A position sensor must follow a steel output gear without lost motion. This part links the two.

The gear has a pocket with round ends, 8.0 mm long, 3.0 mm wide and 1.8 mm deep, open downward and centred on its axis. The sensor's plastic shaft comes up on the same axis and ends in a flat tab, 1.2 mm thick, 3.1 mm wide and 1.7 mm tall. The tab must slide in from below during assembly and slide out when the gear is lifted for service, while the link stays in the gear.

The two axes are not perfectly in line, and the sensor should not be forced sideways. Torque is only the sensor's friction. Travel is 190 degrees, back and forth, in light grease. 100,000 a year.

Any gap at the tab would show as a position error, so the link must grip it and still give a little. Acetal is springy and slides well, and injection moulding makes so small a shape cheaply at 100,000 a year.

The outline is the pocket's, 0.04 mm larger, so the rounded ends press into the gear and stay there. Between the ends the sides are waisted. That leaves two cheeks, 0.8 mm thick, standing 0.14 mm clear of the pocket's walls.

The slot between them is 6.0 mm long and 1.12 mm wide. The 1.2 mm tab spreads each cheek by 0.04 mm, which takes out the play. The slot is longer than the tab, so misalignment along it is free, and across it the cheeks flex.

The slot's lower edge is chamfered 0.2 mm to lead the tab in, and the upper outer edge 0.3 mm to lead the link into its pocket.

The part in build123d (millimetres):

```python
"""Coupler. Its ends are pressed into the output gear. Between them the cheeks stand free, grip the tab without play and give to its run-out."""

from build123d import *

EDGE_R = 0.2
LEAD_IN = 0.3
COUPLER_L, COUPLER_W, COUPLER_T, COUPLER_PRESS = 8.0, 3.0, 1.8, 0.04
COUPLER_SLOT_L, CHEEK_T, CHEEK_GRIP = 6.0, 0.8, 0.04  # two cheeks spring on the potentiometer's tab, each by the grip
POT_TAB_T = 1.2

slot_w = POT_TAB_T - 2 * CHEEK_GRIP
with BuildPart() as coupler:
    with BuildSketch():
        SlotOverall(COUPLER_L + COUPLER_PRESS, COUPLER_W + COUPLER_PRESS)
    extrude(amount=COUPLER_T)
    chamfer(coupler.edges().group_by(Axis.Z)[-1], LEAD_IN)
    with BuildSketch():
        with GridLocations(0, slot_w + 2 * CHEEK_T + COUPLER_W, 1, 2):  # waist
            RectangleRounded(COUPLER_L - COUPLER_W, COUPLER_W, LEAD_IN)
        SlotOverall(COUPLER_SLOT_L, slot_w)
    extrude(amount=COUPLER_T, mode=Mode.SUBTRACT)
    chamfer(coupler.faces().sort_by(Axis.Z)[0].inner_wires()[0].edges(), EDGE_R)

result = coupler.part
```
